Cover a lithium pack inside a pool cleaner's dry box, as a second barrier against water, and carry a circuit board on top.

Datum: centre of the base tray's upper face, z up.
- Tray: a 170 x 76 outline with a raised tongue of 164.6 x 70.6, 2 high. The joint must be watertight for good.
- Contents: two blocks of cells at x -50 and 50, each 61 wide, 69.5 long with its leads and 42 high, with a 2 mm foam pad on top to be pressed lightly.
- Board: 160 x 70, underside at z 54, 3.2 holes at (±74, ±29). A 4.5 lead leaves through its 10.6 notch at (0, 28).
- A bought vent patch, 18 across, bursts at 0.7 bar; gas from a failing cell must reach it.
- It must not feed a flame.
- 40,000 a year.

Flame-retardant ABS moulds well and welds to a tray of the same plastic, which makes the permanent joint. The case is a plain cup, 170 x 76 and 46 high, with 2.5 walls and 1 degree of draft. Its opening, 165 x 71, slips over the tray's tongue with 0.2 to spare.

The roof's inside is at 43.5, so it presses the foam pads by 0.5 and stops the cells from rattling. Four posts, 8 high, lift the board to z 54 and take 2.9 mm screws. The lead leaves through a collar with a 6.4 bore. Resin poured round it seals the lead and takes its pull. The bore is open to the pack below, with over 0.8 all round the lead, and resin alone would run through. So before it is poured, a ring of closed-cell foam, 7 across with a 4 hole and 2 thick, is pushed down the lead to the bore's foot, with a shouldered tube that stops it there. Of the 10.5 of depth, that leaves 8.5 for the resin.

A 10 mm hole under the vent patch lets gas out below the board. At 0.7 bar the roof sees 0.07 x 71² / (2 x 2.5²) = 28 MPa, so the patch should go before the case does.

The model, in CadQuery:

```python
"""Battery case."""

from math import radians, tan
import cadquery as cq

DRAFT, RIB_DRAFT, SEAT_DRAFT = 1, 0.6, 0.55
THIN_WALL = 2.5
SMALL = (2.9, 2.4, 3.2, 6.4)
SHANK, PILOT, CLEAR, BOSS = range(4)
CASE = (170, 76)
CASE_HIGH = 46
VENT_AT = (0, -20)
VENT_D = 10
MAIN_HOLES = [(x, y) for x in (-74, 74) for y in (-29, 29)]
MAIN_POST = 8


def oblong(size, r, grow=0):
    """A rectangle with corners of radius r, grown all round."""
    return cq.Sketch().rect(size[0] + 2 * grow, size[1] + 2 * grow).vertices().fillet(r + grow)


def pins(places, d, z0, z1, draft=RIB_DRAFT):
    """Round solids of diameter d at z0 that narrow toward z1."""
    high = abs(z1 - z0)
    way = cq.Vector(0, 0, 1 if z1 > z0 else -1)
    pin = cq.Solid.makeCone(d / 2, d / 2 - high * tan(radians(draft)), high, cq.Vector(0, 0, 0), way)
    return cq.Workplane("XY", origin=(0, 0, z0)).pushPoints(places).eachpoint(lambda loc: pin.moved(loc))


BATTERY_LEAD_AT = (0, 28)
BATTERY_COLLAR = 6.4


def make_battery_case():
    """Its top carries the main board; the lead is potted in its collar, and a failing cell's gas leaves by the vent"""
    cavity = (
        cq.Workplane("XY")
        .placeSketch(oblong(CASE, 5, grow=-THIN_WALL))
        .extrude(CASE_HIGH - THIN_WALL, taper=DRAFT)
        .faces(">Z")
        .edges()
        .fillet(THIN_WALL / 2)
    )
    return (
        cq.Workplane("XY")
        .placeSketch(oblong(CASE, 5))
        .extrude(CASE_HIGH, taper=DRAFT)
        .faces(">Z")
        .edges()
        .fillet(THIN_WALL + 1)
        .cut(cavity)
        .union(pins(MAIN_HOLES, SMALL[BOSS], CASE_HIGH, CASE_HIGH + MAIN_POST))
        # Cored holes in which the screws form their thread
        .cut(pins(MAIN_HOLES, SMALL[PILOT] + 0.1, CASE_HIGH + MAIN_POST, CASE_HIGH - 0.6, SEAT_DRAFT))
        .union(pins([BATTERY_LEAD_AT], BATTERY_COLLAR + 4, CASE_HIGH, CASE_HIGH + MAIN_POST))
        .cut(pins([BATTERY_LEAD_AT], BATTERY_COLLAR, CASE_HIGH + MAIN_POST, CASE_HIGH - THIN_WALL))  # a foam ring at its foot holds the resin
        .cut(cq.Workplane("XY", origin=(*VENT_AT, CASE_HIGH - THIN_WALL)).circle(VENT_D / 2).extrude(THIN_WALL))
    )


result = make_battery_case()
```
